A UV lamp's cap is an aluminium channel, open downward, 31 mm wide and 15.5 mm high inside with 1.5 mm inner corner radii, and each end must be closed light-tight and fastened by hand. From the axis of an M4 thumb screw (head 16 mm, collar 8 mm), at the face of the sponge seat below, the channel ends 11 mm inward, the electrical parts inside start 16 mm inward, and the seat runs on 11 mm outward. The only load is the screw's squeeze on the sponge. With two to a cap, 1,200 are needed a year.

Closing the channel and holding it down can be one piece: an angle of 1.5 mm 5052, laser cut and bent once. The upright is 31 mm wide and ends 15.5 mm up, with its top corners rounded to 1.5 mm, so it fills the channel's mouth and can be welded all round without a gap for light. Its outer face is 12.5 mm from the screw's axis, which leaves 4.5 mm beside the head and keeps the metal 2 mm clear of the parts inside.

The foot runs out to the end of the seat and presses on the sponge over a width of 31 mm. Its hole is 5.5 mm for the M4 screw, because two bent and welded ends never sit exactly at their pitch.

The part in OpenSCAD (millimetres):

```openscad
// Cap end. End wall and foot of the lamp cap; its origin is the thumb screw.

$fn = 96;

AL = 1.5;
LOOSE_M4 = 5.5;  // between bent pieces, whose holes stray by up to 0.5
CAP_W = 34;
CAP_H = 17;
CAP_FOOT = 22;

wall = -CAP_FOOT / 2 - AL;
width = CAP_W - 2 * AL;
eps = 0.1;

function arc(centre, r, from, to) =
    [for (k = [0 : $fn / 4]) let (a = from + (to - from) * k / ($fn / 4))
        centre + r * [cos(a), sin(a)]];

// Section of bent sheet, running past both ends of the part.
module section() {
    centre = [wall + AL, 2 * AL];
    top = CAP_H - AL + eps;
    tip = CAP_FOOT / 2 + eps;
    polygon(concat(
        [[wall, top], [wall - AL, top]],
        arc(centre, 2 * AL, 180, 270),
        [[tip, 0], [tip, AL]],
        arc(centre, AL, 270, 180)
    ));
}

// Outline of a flange along x, with its far corners rounded.
module flange(start, end, r) {
    hull() {
        translate([start, -width / 2])
            square([1, width]);
        for (side = [-1, 1])
            translate([end - r, side * (width / 2 - r)])
                circle(r);
    }
}

difference() {
    intersection() {
        rotate([90, 0, 0])
            linear_extrude(CAP_W, center = true)
                section();

        // wall
        translate([CAP_FOOT / 2 + eps, 0, 0])
            rotate([0, -90, 0])
                linear_extrude(CAP_FOOT + 2 * AL + 2 * eps)
                    flange(-eps, CAP_H - AL, AL);

        // foot
        translate([0, 0, -eps])
            linear_extrude(CAP_H + 2 * eps)
                flange(wall - AL - eps, CAP_FOOT / 2, 3);
    }
    translate([0, 0, -eps])
        cylinder(d = LOOSE_M4, h = AL + 2 * eps);
}
```
